- Joins a sliding steel rod to the plastic head of a rover's contact boom.
- Datum: the face toward the rod. The rod is 8 mm thick with a 4 mm bore, and ends in an M8 thread 17 mm long, of which 14 mm should be held. It has no shoulder to tighten against, so thread lock keeps it there.
- A compression spring round the rod pushes on this face: 11.5 mm outside, 1 mm wire, up to 25 N.
- Head: the joint passes a 10.5 mm hole in a plastic wall 10 mm thick. Beyond it a 24 mm recess holds an M10 × 1 thin nut, 5 mm high.
- In half of them, a 3 mm cable runs through rod and joint into the head.
- Load: 160 N along the axis when the rover stalls against a rock.
- It must be held by a spanner while both threads are tightened.
- Four a year; indoor.

A spanner has to hold it, so it starts as hexagon bar, 16 mm across flats, and only the front end is turned down. 6061 is strong enough and light on the moving end of the boom.

The rear face is wide enough to seat the 11.5 mm spring all round the rod. Behind it an M8 thread runs 17 mm deep, so 14 mm of rod goes in without bottoming. The hexagon is 35 mm long, which leaves 13 mm past the tap drill.

The front stub is 18 mm long: 10 mm for the wall, 5 mm for the nut and 3 mm to spare. It is threaded M10 × 1. An 8.4 mm neck at its root lets the thread run out, so that the shoulder seats flat on the plastic.

A 4 mm bore carries the cable right through. The neck then has 43 mm² of metal, and 160 N makes under 4 MPa.

The part in CadQuery (millimetres):

```python
"""Rod sleeve. Joins a rod to the boom head: M8 inside at z = 0, M10 x 1 outside at the far end."""

import math
import cadquery as cq

PITCH = {2.5: 0.45, 3: 0.5, 4: 0.7, 5: 0.8, 6: 1.0, 8: 1.25}
ROD_BORE = 4
HEX_AF = 16
HEX_L = 35
HEX_STUB = 18
ROD_THREAD_L = 14


def pilot_depth(d, depth):
    return depth + 3 * PITCH[d]


def tapped_hole(d, depth):
    """Blind thread going up from z = 0, with the tap drill's run-on and point."""
    core, floor = d - PITCH[d], pilot_depth(d, depth)
    point = core / 2 / math.tan(math.radians(70))
    return (
        cq.Workplane("XZ")
        .polyline([(0, 0), (d / 2, 0), (d / 2, depth), (core / 2, depth), (core / 2, floor), (0, floor + point)])
        .close()
        .revolve(360, (0, 0), (0, 1))
    )


stub = (
    cq.Workplane("XZ")
    .moveTo(0, HEX_L)
    .lineTo(8.4 / 2, HEX_L)
    .lineTo(8.4 / 2, HEX_L + 2)
    .lineTo(10 / 2, HEX_L + 2)
    .lineTo(10 / 2, HEX_L + HEX_STUB - 0.7)
    .lineTo(10 / 2 - 0.7, HEX_L + HEX_STUB)
    .lineTo(0, HEX_L + HEX_STUB)
    .close()
    .revolve(360, (0, 0), (0, 1))
)

sleeve = (
    cq.Workplane("XY")
    .polygon(6, HEX_AF / math.cos(math.radians(30)))
    .extrude(HEX_L)
    .union(stub)
    .cut(tapped_hole(8, ROD_THREAD_L + 3))
    .cut(cq.Workplane("XY").circle(ROD_BORE / 2).extrude(HEX_L + HEX_STUB))
)

result = sleeve
```
